Five loose leads run along the roll axis of a robot's forearm, through the middle of a gear unit whose hollow shaft spins at up to 2,450 rpm. They need protection from it.

All positions are along the axis, from the rear face of a 9 mm aluminium floor that turns with the forearm:
- The floor has a 27 mm hole, chamfered in front. The guard is fixed here, and can only be put in from the front.
- Behind the floor, the spinning bore is 29 mm from 1 to 58.5 mm, then 43 mm up to its end at 76.5 mm. Screw heads in this wider part leave only 30 mm free up to 61.5 mm.
- In front, a loose 27 mm pipe carries on. Its end lies 13 mm ahead of the datum, and it must be held sideways over 8 mm.
- Screw heads leave 50 mm free round the hole in front.

The leads twist ±190° inside, and bend away sideways over an 18 mm radius at the rear end of the spinning parts. Their largest plug, 14 x 12 mm, must pass. 400 a year.

The leads rub as they twist, so I want a slippery plastic that can also snap into place: acetal, turned from bar.

The long part is 26.4 mm outside and 23 mm inside. That leaves 1.3 mm to the spinning bore over most of its length, and lets the plug through, whose diagonal is 18.4 mm. The tube reaches 76.5 mm back, level with the end of the spinning parts, so the leads are covered all the way past them. The bore's rear edge is rounded to 0.8 mm, because the leads bend and rub just there, and a sharp edge could cut into them. The end face is 1.2 mm wide, so 0.4 mm of it stays flat.

At the floor the diameter grows to 27.04 mm, a light press in the hole. Behind it a barb of 27.64 mm snaps out, its tail still 0.8 mm clear of the spinning bore, and in front a 32 mm collar stops the tube. The barb is squeezed by 0.64 / 27.64 = 2.3 % once, going in. It is a closed ring with tube on both sides, so that takes about 5 kN all round, and with slope and friction 5 x 0.45 = about 2 kN of push: the tube goes in with a press, not by hand. Barb and collar stand 9.1 mm apart over the 9 mm floor, so no screw is needed.

The collar is 12 mm long because it also holds the socket for the next pipe: 27.3 mm across and 8 mm deep, loose enough to slip together.

The model, in FreeCAD:

```python
"""J4 tube. z points to the front, and the floor's rear face, from which the brief measures, lies at z = 21."""

import FreeCAD as App
import Part
from FreeCAD import Vector

LEAD = 0.5  # lead-in chamfer of seats and spigots
J4_GEAR_OUT_Z = 21
SLEEVE_FLOOR = 9
J4_TUBE = (27, 23, -55.5)  # keeps the leads off the wave generator and the pulley: diameter, bore, end
DUCT_SOCKET = (27.3, 8)


def turned(points):
    """A solid of revolution about z, from (radius, height) points."""
    corners = [Vector(r, 0, h) for r, h in points]
    profile = Part.Face(Part.makePolygon(corners + corners[:1]))
    return profile.revolve(Vector(0, 0, 0), Vector(0, 0, 1), 360)


_floor = J4_GEAR_OUT_Z + SLEEVE_FLOOR
TUBE_BARB, TUBE_GRIP, TUBE_COLLAR = 0.3, 0.04, 12  # the 9 mm floor lies between barb and collar
TUBE_ROUND = 0.8  # on the bore's rear edge, where the leads bend and rub
_r, _end, _seat = (J4_TUBE[0] + TUBE_GRIP) / 2, J4_TUBE[2], J4_GEAR_OUT_Z
_top, _socket = _floor + TUBE_COLLAR, DUCT_SOCKET[0] / 2
J4_TUBE_PROFILE = [(_r - 0.8, _end), (_r - 0.3, _end + LEAD), (_r - 0.3, _seat - 3), (_r + TUBE_BARB, _seat - 0.6), (_r + TUBE_BARB, _seat - 0.1), (_r, _seat - 0.1),
                   (_r, _floor), (_r + 2.5, _floor), (_r + 2.5, _top), (_socket + LEAD, _top), (_socket, _top - LEAD), (_socket, _top - DUCT_SOCKET[1]),
                   (J4_TUBE[1] / 2, _top - DUCT_SOCKET[1]), (J4_TUBE[1] / 2, _end)]

tube = turned(J4_TUBE_PROFILE)
rear_edge = [e for e in tube.Edges
             if isinstance(e.Curve, Part.Circle)
             and abs(e.Curve.Center.z - _end) < 1e-4
             and abs(e.Curve.Radius - J4_TUBE[1] / 2) < 1e-4]
tube = tube.makeFillet(TUBE_ROUND, rear_edge)

result = tube
Part.show(result)
```
